- Closes the round opening in the shoulder hub of a robot arm, through which the reducer's screws are tightened.
- The hub's rim is a machined flat, 222 mm across outside, round a 192 mm opening.
- Six M5 threads, 12 mm deep, lie evenly on a 207 mm circle in that rim.
- Nothing touches the cover from inside, and the room behind it holds no oil.
- It sees indoor dust and the odd knock, and comes off only for service.
- 200 a year, painted with the arm.

No oil and no load means a plain flat disc will do. It is laser-cut from S235 sheet: outline and holes come in one cut, and 200 a year would not repay a press tool.

The disc is 220 mm across, 1 mm inside the hub's rim all round, so a small offset in the screw holes never leaves a sharp edge hanging over. It overlaps the opening by 14 mm.

The six holes are 5.5 mm, with 3.75 mm of metal left outside them. Neighbouring screws are 103.5 mm apart, and there is no gasket to help close the joint. I therefore use 4 mm plate, which stays flat against the rim without a folded edge. An M5 × 12 screw then still has 8 mm of thread in the hub.

The model, in OpenSCAD:

```openscad
// Hub cover.

$fn = 192;

clear_m5 = 5.5;

hub_boss = 222;
hub_room = 192;  // the room takes a 3/4 inch bit on the reducer's screws
cover_taps = 6;
cover_taps_d = hub_room + 15;
cover_taps_start = 30;
cover_d = hub_boss - 2;
cover_t = 4;

module round_cover_outline(d) {
    difference() {
        circle(d = d);
        for (k = [0 : cover_taps - 1])
            rotate(cover_taps_start + 360 * k / cover_taps)
                translate([cover_taps_d / 2, 0])
                    circle(d = clear_m5, $fn = 96);
    }
}

linear_extrude(cover_t)
    round_cover_outline(cover_d);
```
